Each finger of a small electric gripper is moved by a toothed bar. The datum is the pinion's axis, with x pointing outward along the finger's travel.

- Pinion: 18 teeth, module 0.6, 20° pressure angle, 10.8 mm pitch diameter, 5.8 mm wide.
- The bar slides in a greased groove in a hard-anodised aluminium body, from 4.75 to 10.85 mm beside the axis and 6.08 mm deep, closed by a cover.
- The body is round, 52 mm in diameter. The bar mustn't stick out at any position.
- Travel 11 mm inward from the open position.
- The finger is held by two M2 × 12 screws from below, at x = 15.3 and 19.7 mm when open, 8.3 mm beside the axis. Under their heads lies 8.3 mm of finger.
- Peak force 111 N, acting on the finger 29 mm below the bar's middle.
- 240 a year.

The fingertip's force tries to tilt the bar in its groove, so I make it as long as the round body allows. Open, it reaches from −12 to 22 mm. Closed, its tail is at −23 mm, where the body's edge is at 23.6 mm beside the groove's outer wall. That gives 34 mm of length. The tilting moment of 111 × 29 = 3.2 N m then presses on the groove with about 140 N near each end.

The section is 6 × 6 mm, which leaves 0.05 mm at each side and 0.08 mm in depth. Fifteen milled gaps cover the travel with some to spare at both ends, and each is cut 0.06 mm wider than half the pitch, which keeps the mesh free. A tooth sees 111 / (5.8 × 0.6 × 0.45) = 71 MPa, easy for C45.

The two M2 threads go right through. The screws fill 12 − 8.3 = 3.7 mm of each, almost twice their diameter, which is enough in C45. The bar is blackened against rust.

The model, in FreeCAD:

```python
"""Rack."""

import math
import FreeCAD as App
import Part
from FreeCAD import Vector

MODULE, TEETH, RACK_H, RACK_BACK, RACK_X = 0.6, 18, 6, 10.8, (-12, 22)
PITCH_R = MODULE * TEETH / 2
BACKLASH = 0.06
FINGER_X = (13, 22)
STEM_Y = (6.4, 10.2)
UP = Vector(0, 0, 1)


def finger_spots(z):
    return [Vector(x, sum(STEM_Y) / 2, z) for x in (FINGER_X[0] + 2.3, FINGER_X[1] - 2.3)]


def rack_threads():
    return [Part.makeCylinder(2 / 2, RACK_H, p, UP) for p in finger_spots(0)]


RACK_GAPS = [k * math.pi * MODULE for k in range(-5, 10)]

lean, half = math.tan(math.radians(20)), math.pi * MODULE / 4 + BACKLASH / 2
points = [Vector(RACK_X[0], PITCH_R - MODULE, 0)]
for x in RACK_GAPS:
    for side, y in ((-1, -MODULE), (-1, 1.25 * MODULE), (1, 1.25 * MODULE), (1, -MODULE)):
        points.append(Vector(x + side * (half - y * lean), PITCH_R + y, 0))
points += [
    Vector(RACK_X[1], PITCH_R - MODULE, 0),
    Vector(RACK_X[1], RACK_BACK, 0),
    Vector(RACK_X[0], RACK_BACK, 0),
]

rack = Part.Face(Part.makePolygon(points + points[:1])).extrude(UP * RACK_H)
rack = rack.cut(rack_threads())

result = rack
Part.show(result)
```
